A camera housing hangs on each end of a robot's tilt shaft, and this part joins the two. Datum: the housing's side face on the shaft axis; positive is toward the robot's head.

The housing's wall is 5.5 mm thick there, with a 32 mm hole and four M4 threads on a 42 mm circle. The shaft is 24.97 mm across with a 14 mm bore for leads. It ends at -22 mm, inside the housing. It has two M5 threads at right angles, at +5.5 mm, each midway between two M4 threads. The head's face is at +12 mm and does not tilt.

A loaded housing weighs 3.5 kg, centred at -66 mm. Bumps reach 3 g, and the drive can put in 11 Nm. The leads must stay unharmed. Outdoors, so the part is bedded in sealant on the wall and on the shaft; 400 a year.

Only 12 mm is free between housing and head, too short a grip for a camera that overhangs. So the part reaches inward as well: a 31.9 mm spigot passes the wall and runs on to -24 mm. The 25 mm bore then holds 33 mm of shaft instead of 11. At 3 g the camera's 103 N bends it with 103 x 66 mm = 6.8 Nm.

The shaft stops against a 2 mm step at the bore's end. The step's 16 mm hole is wider than the shaft's 14 mm bore, so leads that run straight on clear its edge by 1 mm. Leads that turn off by more than 27 degrees at the shaft's end bear on that edge, and a sharp one would chafe them, so at -24 mm the hole is rounded to a 1 mm radius. Such leads touch the end of the shaft's bore first, so the shaft needs the same 1 mm radius there, which is asked of its designer.

Outside, the flange is 58 mm across and 11 mm thick, 1 mm clear of the head. The M4 heads are sunk 4.5 mm. Two M5 screws enter radially from milled flats through 5.5 mm holes, and being at right angles they pull the shaft tight into the bore in both directions.

It is turned from 6061 bar, then drilled and milled.

The model, in CadQuery:

```python
"""Camera flange."""

import cadquery as cq

flange_t, flange_spigot, flange_flat, flange_stop = 11, (32, 24), 27.5, -22  # the spigot passes the camera's wall, and the shaft ends on the step inside it
flange_profile = [(8, -flange_spigot[1]), (15.45, -flange_spigot[1]), (15.95, 0.5 - flange_spigot[1]), (15.95, 0), (28.5, 0), (29, 0.5), (29, flange_t - 0.5), (28.5, flange_t),
                  (13, flange_t), (12.5, flange_t - 0.5), (12.5, flange_stop), (8, flange_stop)]

flange = cq.Workplane("XZ").polyline(flange_profile).close().revolve(360, (0, 0), (0, 1))
# the hole's edge inside the housing is rounded by 1, for the leads that turn off over it
flange = flange.faces("<Z").edges(cq.selectors.RadiusNthSelector(0)).fillet(1)
flange = (
    flange.faces(">Z").workplane(origin=(0, 0, 0))
    .polarArray(42 / 2, 45, 360, 4)
    .cboreHole(4.5, 7.5, 4.5)
)

# two screws at right angles, from +x and from +y, draw the flange tight on the shaft
radial = (
    cq.Workplane("YZ", origin=(flange_flat, 0, flange_t / 2)).rect(30, flange_t).extrude(3)
    .union(cq.Workplane("YZ", origin=(0, 0, flange_t / 2)).circle(5.5 / 2).extrude(30))
)

result = flange.cut(radial).cut(radial.rotate((0, 0, 0), (0, 0, 1), 90))
```
